- Joins a robot's last joint to its tool flange, and houses a circuit board, two sockets and a camera mount. 1,000 a year; IP54.
- Datum: the joint's mating plane, z = 0; x points to the camera.
- Joint ring: 86 mm across, pilot 79 mm across to z = 1.5; eight M3 screws on 69.6 mm, every 45° from 22.5°, and a 3 mm dowel at -45°. Through it the joint's hub, 44 mm across, reaches z = 3.5, and its 22 mm neck, which the wires leave, z = 6.3.
- Tool flange: seats at z = 41 with a 70 mm pilot; eight M3 screws on 77 mm, every 45° from 22.5°, a 3 mm dowel at 0°.
- Light ring: 84.3 mm bore, z = 36 to 41 with its seals. Seven light guides, up to 13.6 mm wide, pass inward at 45° steps, none at 0°.
- Camera mount: flat at x = 42; M3 screws at (y, z) = (±9, 29) and (0, 9), 3 mm dowels at (±10, 9), a 12 mm cable hole at (0, 19).
- Two M8 sockets at ±67.5°, z = 19.
- Board: 67.6 mm across, on three 16 mm posts on a 59 mm circle, at 112.5°, 202.5° and 337.5°.
- Load: 4 kg at the tool; 75 N m when the brake slips.

Both ends are round pilots that must agree, or the tool runs out of true. So the body is turned from thick 6061-T6 tube, then milled and drilled for what sits on its sides.

A room 70 mm across takes the board and, at its open end, the tool flange's pilot. It ends on a ledge at z = 11, which carries the board's posts and gives the joint's screws solid metal: their holes stop about 2.5 mm short of it.

The wall is 10 mm. That leaves 7 mm behind the camera's flat, so its M3 threads stay blind and can't leak. The sockets get small spot faces to seal on.

Near the tool flange the outside steps down to 84 mm for the light ring. Seven slots cut this neck for the light guides; the flange's screws stand between them. Dowel holes on the flat and the end face keep camera and tool at the same angle after service. The outer rim at the step is broken by 0.3 mm for the hand.

The part in CadQuery (millimetres):

```python
"""Tool body."""

import math
import cadquery as cq

SEAM = 0.2
EDGE_BREAK = 0.3
PITCH = {2: 0.4, 3: 0.5, 4: 0.7, 6: 1.0, 8: 1.0, 10: 1.5, 20: 1.5, 38: 0.75, 48: 0.75}
SUNK = 0.3  # the heads of the joint ring's screws lie this far under its face
DOWEL = 3
DOWEL_SEAT = 4


class SMALL:
    screw, ring_screws, seat_r, spigot_r, spigot = 3, 8, 34.8, 39.5, 1.5
    lip, ring_screw, dowel_angle = 4.5, 8, 45


TOOL_R = 45
LIGHT_RING = (36, 41)
TOOL_BORE_R, TOOL_ROOM_R, TOOL_LEDGE, TOOL_NECK_R, TOOL_SCREW_R, TOOL_SCREWS = 24, 35, 11, 42, 38.5, 8
LAMP_ANGLES = range(45, 360, 45)
LAMP_SLOT = 14
TOOL_POST_R = 29.5
TOOL_POST_ANGLES = (112.5, 202.5, 337.5)
SOCKET_ANGLES, SOCKET_Z, SOCKET_FACE = (292.5, 67.5), 19, 43
POD_FLAT = 42
POD_FLAT_END = 34
POD_SCREWS = ((-9, 29), (9, 29), (0, 9))
POD_THREAD = 5.8
POD_HOLE = 12
POD_HOLE_Z = 19
POD_DOWELS = ((-10, 9), (10, 9))


def polar(r, angle, z=0):
    return (r * math.cos(math.radians(angle)), r * math.sin(math.radians(angle)), z)


def circle_of(plane, r, count):
    """Evenly spaced points that straddle the x axis."""
    return cq.Workplane(plane).polarArray(r, 180 / count, 360, count)


def outward(r, angle, z):
    """A place on a round wall, with its z axis pointing out."""
    return cq.Plane(origin=polar(r, angle, z), xDir=(0, 0, 1), normal=polar(1, angle))


def broken(corners):
    """An outline's points; a corner with a third number is chamfered by that much."""
    points = []
    for k, corner in enumerate(corners):
        here = cq.Vector(*corner[:2])
        for other in (corners[k - 1], corners[(k + 1) % len(corners)]) if len(corner) > 2 else (None,):
            point = here + (cq.Vector(*other[:2]) - here).normalized() * corner[2] if other else here
            points.append((point.x, point.y))
    return points


def plain_hole(places, d, depth):
    return places.circle(d / 2).extrude(-depth)


def tapped_hole(places, d, depth):
    """A thread from z = 0 down, and its core hole 1.5 pitches further."""
    core = plain_hole(places, d - PITCH[d], depth + 1.5 * PITCH[d])
    return plain_hole(places, d, depth).union(core)


def seat_thread(j):
    return j.ring_screw - (j.lip - j.screw - SUNK + j.spigot) + 2 * PITCH[j.screw]


def tool_body_section():
    return [(TOOL_BORE_R, SMALL.spigot), (SMALL.spigot_r, SMALL.spigot), (SMALL.spigot_r, SEAM, 0.3), (TOOL_R, SEAM, 2), (TOOL_R, LIGHT_RING[0], EDGE_BREAK),
            (TOOL_NECK_R, LIGHT_RING[0]), (TOOL_NECK_R, LIGHT_RING[1], 0.3), (TOOL_ROOM_R, LIGHT_RING[1], 0.3), (TOOL_ROOM_R, TOOL_LEDGE), (TOOL_BORE_R, TOOL_LEDGE, 1)]


SEAT = cq.Plane(origin=(0, 0, SMALL.spigot), xDir=(1, 0, 0), normal=(0, 0, -1))
TOP = cq.Plane(origin=(0, 0, LIGHT_RING[1]))
LEDGE = cq.Plane(origin=(0, 0, TOOL_LEDGE))
POD = cq.Plane.named("YZ", origin=(POD_FLAT, 0, 0))

body = (
    cq.Workplane("XZ")
    .polyline(broken(tool_body_section()))
    .close()
    .revolve(360, (0, 0, 0), (0, 1, 0))
    .rotate((0, 0, 0), (0, 0, 1), 165)
)
body = body.cut(tapped_hole(circle_of(SEAT, SMALL.seat_r, SMALL.ring_screws), 3, seat_thread(SMALL)))
body = body.cut(plain_hole(cq.Workplane(SEAT).pushPoints([polar(SMALL.seat_r, SMALL.dowel_angle)]), DOWEL, DOWEL_SEAT + 1))
body = body.cut(tapped_hole(circle_of(TOP, TOOL_SCREW_R, TOOL_SCREWS), 3, 7))
body = body.cut(tapped_hole(cq.Workplane(LEDGE).pushPoints([polar(TOOL_POST_R, a) for a in TOOL_POST_ANGLES]), 3, 7))
body = body.cut(plain_hole(cq.Workplane(TOP).pushPoints([(TOOL_SCREW_R, 0)]), DOWEL, DOWEL_SEAT + 1))

# Slots for the light ring's guides
slots = (
    cq.Workplane("XY", origin=(0, 0, LIGHT_RING[0] + 0.5))
    .polarArray(TOOL_SCREW_R, LAMP_ANGLES[0], LAMP_ANGLES[-1] - LAMP_ANGLES[0], len(LAMP_ANGLES))
    .rect(12, LAMP_SLOT)
    .extrude(6)
)
body = body.cut(slots)

flat = cq.Workplane("XY", origin=(POD_FLAT, 0, 0)).box(TOOL_R, TOOL_R, POD_FLAT_END, centered=(False, True, False))
body = body.cut(flat)
body = body.cut(plain_hole(cq.Workplane(POD).pushPoints(POD_DOWELS), DOWEL, DOWEL_SEAT + 1))
body = body.cut(tapped_hole(cq.Workplane(POD).pushPoints(POD_SCREWS), 3, POD_THREAD))
body = body.cut(plain_hole(cq.Workplane(POD).pushPoints([(0, POD_HOLE_Z)]), POD_HOLE, 10))

for angle in SOCKET_ANGLES:
    socket = outward(SOCKET_FACE, angle, SOCKET_Z)
    body = body.cut(cq.Workplane(socket).circle(6.5).extrude(3))
    body = body.cut(cq.Workplane(socket).circle(4).extrude(-10))

result = body
```
